Pressing this part wakes a classroom robot's voice module through the side wall of its plastic box. Measure inward from the wall's outer face on the button's axis. The wall leans 2°, is 1.5 mm thick there, and has a 4.4 mm round hole. Inside, a recess 7.2 mm wide at the axis surrounds the hole and ends 3.5 mm above the axis. The switch's key, 3.4 mm across, has its face 2.9 mm in and travels 0.25 mm. The button must never hold the key pressed, must be easy to feel, and must not fall out or be pulled out by students. The box is still open from inside when the button goes in. Expect 2,000 a year and presses of about 5 N.

A flange on the inside keeps the button captive between wall and key, with no clip or glue. It is 6 mm across and overlaps the 4.4 mm hole by 0.8 mm all round.

Its thickness sets the play. The wall leans inward, so at the flange's upper edge only 1.3 mm lies between wall and key. A 1 mm flange leaves 0.3 mm free before the key's 0.25 mm of travel.

The stem is 4 mm across, with 0.2 mm of room all round, and measures 3.6 mm from the flange's back. It stands 1 mm out of the wall, and still 0.45 mm when fully pressed, so a fingertip can follow it. Its edge is rounded to 0.5 mm.

The part is moulded in ABS in a simple two-plate tool, parted at the flange's back and gated at its rim. The stem tapers by 1° so that it leaves the cavity.

The model, in CadQuery:

```python
"""Wake button. Goes into the shell from inside, and lies captive between its wall and the module's key.

z = 0 is the flange's back, 2.6 mm inside the wall's outer face while the button is out; z points out of the box.
KEY_FACE and BUTTON_BACK are measured from the middle of the box, which is VOICE_L long at the shell's lower rim,
and BUTTON_Z upward from that rim. VOICE_WALL is the wall beside the recess.
"""

from math import radians, tan
import cadquery as cq

LEAD_IN = 0.5
VOICE_L = 55
VOICE_WALL = 1.8
VOICE_DRAFT = 2
BUTTON_Z = 5.5
BUTTON_D = 4
BUTTON_PROUD = 1
BUTTON_FLANGE = 6
BUTTON_FLANGE_T = 1
BUTTON_FREE = 0.3
KEY_FACE = VOICE_L / 2 - VOICE_WALL - (BUTTON_Z + BUTTON_FLANGE / 2) * tan(radians(VOICE_DRAFT)) - BUTTON_FLANGE_T
BUTTON_BACK = KEY_FACE + BUTTON_FREE

button = (
    cq.Workplane("XY")
    .circle(BUTTON_D / 2)
    .extrude(VOICE_L / 2 - BUTTON_BACK - BUTTON_Z * tan(radians(VOICE_DRAFT)) + BUTTON_PROUD, taper=1)
    .faces(">Z")
    .edges()
    .fillet(LEAD_IN)
    .union(cq.Workplane(obj=cq.Solid.makeCone(BUTTON_FLANGE / 2, BUTTON_FLANGE / 2 - 0.03, BUTTON_FLANGE_T)))
)

result = button
```
